Drips from the door of a wet blast cabinet collect in a tray and run back to the sump through a hose. Each end of that hose needs a connection on sheet metal, and one part should serve both.

- Tray end: floor 2 mm thick, connection pointing down. No water may be held back above the floor.
- Sump end: wall 4 mm thick, connection on the outside.
- Both sheets are stainless and have a hole 20.2 mm across.
- Hose: 19 mm bore, 26 mm outside, held by a worm-drive clip 9 mm wide.
- Flow is by gravity, with about 0.16 m of head, and carries some glass bead at up to 40 °C.
- The hose has to stay on when it is knocked or tugged, yet come off for cleaning.
- 80 pieces a year, two in each cabinet.

One turned piece of 304 fits both sheets because its spigot, 20 mm across, is only 2 mm long. In the tray it ends flush with the floor, where a longer one would dam the last of the water. In the sump's wall it reaches halfway through, which still centres it.

A collar 25 mm across gives a 2.5 mm shoulder on the sheet for the weld. It is 8 mm high, so the hose ends well clear of the weld.

The tail is 32 mm long and 18 mm across, with three barbs of 19.6 mm that stretch the 19 mm hose. Each rises steeply toward the collar and tapers toward the tip, so the hose slides on easily and resists being pulled off. The clip fits over the first barb and leaves two beyond it.

The 14 mm bore runs straight through, with no step for bead to settle on, and leaves 2 mm of wall between barbs.

The model, in build123d:

```python
"""Weld tail."""

import math
from build123d import *

THIN = 2
WELD_TAIL = (20, 25)
DRAIN_HOSE = (26, 19)
TAIL_HEX = 8
BARB = 32
SLURRY_WAY = 14


def sin(degrees):
    return math.sin(math.radians(degrees))


def tan(degrees):
    return math.tan(math.radians(degrees))


def route(points, radii, closed=False):
    """Straights through the points, with an arc of the given radius at each corner; a negative one is a chamfer."""
    points, edges, ends = [Vector(p) for p in points], [], []
    for k, (here, r) in enumerate(zip(points, radii)):
        if not r:
            ends.append((here, None, here))
            continue
        back, on = (points[k - 1] - here).normalized(), (points[(k + 1) % len(points)] - here).normalized()
        if r < 0:
            ends.append((here - back * r, None, here - on * r))
            continue
        half = back.get_angle(on) / 2
        ends.append((here + back * (r / tan(half)), here + (back + on).normalized() * (r / sin(half) - r), here + on * (r / tan(half))))
    for k, (start, middle, end) in enumerate(ends):
        if middle is not None:
            edges.append(Edge.make_three_point_arc(start, middle, end))
        elif start != end:
            edges.append(Edge.make_line(start, end))
        if closed or k < len(ends) - 1:
            edges.append(Edge.make_line(end, ends[(k + 1) % len(ends)][0]))
    return Wire(edges)


def outline(*corners):
    """A sketch through (x, y) or (x, y, corner radius), facing +z."""
    if sum(a[0] * b[1] - a[1] * b[0] for a, b in zip(corners, corners[1:] + corners[:1])) < 0:
        corners = corners[::-1]
    return Face(route([c[:2] for c in corners], [c[2] if len(c) > 2 else 0 for c in corners], closed=True))


def section(*corners):
    """Half the section of a round piece, through (diameter, z) or (diameter, z, corner radius)."""
    return Plane.XZ * outline(*[(c[0] / 2, *c[1:]) for c in corners])


def barbs(d, z):
    """Outline of a tail for hose of bore d, from z to its tip."""
    roots = [z + k * BARB / 4 for k in (1, 2, 3)]
    return [(d - 1, z), *(corner for root in roots for corner in ((d - 1, root), (d + 0.6, root + 1))), (d - 1, z + BARB)]


spigot, collar = WELD_TAIL
with BuildPart() as tail:
    revolve(section((SLURRY_WAY, -THIN), (spigot, -THIN), (spigot, 0), (collar, 0), (collar, TAIL_HEX), *barbs(DRAIN_HOSE[1], TAIL_HEX), (SLURRY_WAY, TAIL_HEX + BARB)), Axis.Z)

result = tail.part
```
